A pipe facer's cutter discs are to turn at 31 rpm. Their drive ends in a 19-tooth sprocket at 93 rpm, 444 mm from the discs' axis, with an ISO 606 08B chain. Design the driven wheel on the discs' hub.

Sizes run from the rear face of the hub's flange, against which the wheel sits:
- The hub's neck behind the flange is 94.94 mm in diameter.
- Six M8 countersunk screws on a circle of 118 mm come through the flange and reach 7.2 mm behind it.
- The chain's middle lies 3.6 mm behind it. The chain is 7.8 mm wide between its inner plates.
- The housing's bearing boss, which stands still, begins 11.2 mm behind it.

Torque on the discs is 160 N m in work and 350 N m when the motor stalls. The housing is closed, and the chain is greased. We build 150 facers a year.

From 93 to 31 rpm is 3 to 1, so the wheel has 57 teeth. Its pitch diameter is 12.7 / sin(180° / 57) = 230.5 mm. At stall the chain pulls 350 / 0.115 = 3.0 kN.

The hub already has a flange, so the wheel is a plain flat ring of C45: laser cut, faced, bored and tapped, then given its teeth, and blackened. The 95 mm bore centres it on the neck with 0.06 mm of play.

It is 7.2 mm thick. That leaves 0.6 mm of side play in the chain, puts the teeth on the chain's middle and keeps 4 mm to the bearing boss. Towards their tips the teeth narrow by 1.3 mm a side, to lead the chain on.

The M8 threads go right through, and the screws end flush with the back. At 59 mm from the axis, 350 N m makes 5.9 kN, or 1 kN for each of six screws.

The model, in CadQuery:

```python
"""Chain wheel."""

from math import cos, degrees, pi, radians, sin
import cadquery as cq

HUB_CIRCLE = 118
HUB_NECK = 95
CHAIN_P = 12.7
ROLLER_D = 8.51
TOOTH_W = 7.2
WHEEL_TEETH = 57
WHEEL_R = CHAIN_P / 2 / sin(pi / WHEEL_TEETH)


def polar(radius, angle):
    return radius * cos(radians(angle)), radius * sin(radians(angle))


def tooth_gap(teeth, radius):
    """Flank, roller seat and flank of the gap on +x, to ISO 606."""
    seat, flank, half = ROLLER_D / 2 + 0.1, round(0.15 * ROLLER_D * (teeth + 2)), (135 - 90 / teeth) / 2
    x, y = polar(seat, 180 - half)
    cx, cy = polar(seat + flank, 180 - half)
    sweep = degrees(5.5 / flank)
    (mx, my), (ex, ey) = (polar(flank, -half + turn) for turn in (sweep / 2, sweep))
    middle, end = (radius + cx + mx, cy + my), (radius + cx + ex, cy + ey)
    return (
        cq.Workplane("XY")
        .moveTo(end[0], -end[1])
        .threePointArc((middle[0], -middle[1]), (radius + x, -y))
        .threePointArc((radius - seat, 0), (radius + x, y))
        .threePointArc(middle, end)
        .close()
    )


def sprocket(teeth, radius, bore, edge=0.6):
    """A toothed ring with a chamfered bore."""
    tip = radius + 2.5
    blank = (
        cq.Workplane("XZ")
        .polyline([
            (bore / 2 + edge, 0),
            (tip - 4, 0),
            (tip, 1.3),
            (tip, TOOTH_W - 1.3),
            (tip - 4, TOOTH_W),
            (bore / 2 + edge, TOOTH_W),
            (bore / 2, TOOTH_W - edge),
            (bore / 2, edge),
        ])
        .close()
        .revolve(360, (0, 0), (0, 1))
    )
    gap = tooth_gap(teeth, radius).extrude(TOOTH_W).val()
    gaps = cq.Workplane("XY").polarArray(0, 0, 360, teeth).eachpoint(lambda loc: gap.moved(loc))
    return blank.cut(gaps)


result = (
    sprocket(WHEEL_TEETH, WHEEL_R, HUB_NECK)
    .faces(">Z")
    .workplane(origin=(0, 0, 0))
    .polarArray(HUB_CIRCLE / 2, 0, 360, 6)
    .hole(8)  # M8
)
```
